This part carries the light of a toy robot's two eyes from the lamps to the surface of its face.

- Eye centres: 17.5 mm each side of the head's middle and 9.1 mm above it. The head is round about a vertical axis, 55 mm in radius at its middle and 46 mm at 26.8 mm above it.
- In front lies a dark polycarbonate visor, 1.3 mm thick, moulded round this part afterwards. Its windows at each eye are a ring of 16.6 mm outside and 11.6 mm inside, split by a level 1.8 mm bar, and, seen from the front, two round glints: 3.4 mm, 2 mm left and 2.5 mm up of its centre, and 2.4 mm, 2 mm right and 3.1 mm down. Fill them flush with the face.
- Behind each eye is a lamp cup with a mouth of about 17.7 mm. Its 5 mm LED ends about 9 mm back.
- The head's wall behind the visor is 2.2 mm thick, and at least 1 mm of it must remain.
- The rings must glow evenly, without a bright spot.
- 100,000 robots a year, each with both eyes.

The visor's melt has to bond to this part, so it is polycarbonate too, injection moulded. It is milky blue, because a clear lens would show the LED as a point only 9 mm behind.

Both eyes are one piece. Two 19 mm discs sit behind the windows, joined by a strap 6 mm high. One insert is quicker to load into the visor's mould than two, and the eyes can't end up turned or unevenly spaced. The discs are wider than the 17.7 mm cups, so they rest on the rims round them.

The plate is 1.1 mm thick, which leaves 1.1 mm of the head's wall. From it the ring halves and glints rise 1.3 mm through the visor and end on the head's own curve. A flat takes 0.7 mm off the bottom of each disc, so that the stub of the gate has somewhere to sit clear of the seat.

CAD program (CadQuery, mm):

```python
"""Eye lens. The head's middle is at z = 0, its axis stands at y = 0.5, and the face looks toward -y."""

import cadquery as cq

PAST = 0.5  # the head's axis lies this far behind the origin
HEAD = ((0, -48.5), (17, -47.2), (34, -40.6), (47, -27), (55, 0), (46, 26.8), (25, 43.5), (0, 49.3))
VISOR_T = 1.3
EYE_X, EYE_Z, EYE_R, PUPIL_R, EYE_SLIT = 17.5, 9.1, 8.3, 5.8, 1.8
EYES = [(-EYE_X, EYE_Z), (EYE_X, EYE_Z)]
GLINTS = ((-2, 2.5, 3.4), (2, -3.1, 2.4))  # x, z and diameter of the small windows in each pupil
LENS_R = 9.5
LENS_T = 1.1
LENS_STRAP = 6
LENS_FLAT = 0.7  # a flat at the bottom of each disc sinks the gate's stub


def contour(points, inset):
    """The face between a contour and its axis, set in by inset."""
    curve = cq.Edge.makeSpline(
        [cq.Vector(*p) for p in points],
        tangents=[cq.Vector(1, 0), cq.Vector(-1, 0)],
        scale=False,
    )
    steps = [k / 16 for k in range(17)]
    spots = [curve.positionAt(t) + cq.Vector(0, 0, inset).cross(curve.tangentAt(t)) for t in steps]
    tangents = [curve.tangentAt(t) * curve.Length() for t in (0, 1)]
    return cq.Workplane("YZ").spline(spots, tangents=tangents, parameters=steps, scale=False).close()


def head(inset):
    """The head, with its middle at z = 0."""
    return contour(HEAD, inset).revolve(360, (0, 0, 0), (0, 1, 0)).translate((0, PAST, 0))


def across(y):
    """The upright plane at y that looks along -y; its y is the height."""
    return cq.Workplane("XZ", origin=(0, y, 0))


def eye_windows():
    """The two arcs and the two small windows of each eye, drawn along y."""
    slits = across(-40).pushPoints(EYES).rect(3 * EYE_R, EYE_SLIT).extrude(20)
    windows = across(-40).pushPoints(EYES).circle(EYE_R).circle(PUPIL_R).extrude(20).cut(slits)
    for u, v, d in GLINTS:
        glints = across(-40).pushPoints([(x + u, z + v) for x, z in EYES]).circle(d / 2).extrude(20)
        windows = windows.union(glints)
    return windows


def lens_prism():
    """The lens's outline, drawn along y."""
    below = (
        cq.Workplane("XY", origin=(0, -49, EYE_Z - LENS_R + LENS_FLAT))
        .rect(4 * EYE_X, 40)
        .extrude(-LENS_R)
    )
    return (
        across(-39)
        .center(0, EYE_Z)
        .rect(2 * EYE_X, LENS_STRAP)
        .extrude(20)
        .union(across(-39).pushPoints(EYES).circle(LENS_R).extrude(20))
        .cut(below)
    )


def lens_dome():
    """The lens of both eyes before it is hollowed, about the head's middle: a plate behind the visor, and the rings and glints that come up to its face."""
    lands = eye_windows().intersect(head(0))
    return lens_prism().intersect(head(VISOR_T)).union(lands)


result = lens_dome().cut(head(VISOR_T + LENS_T))
```
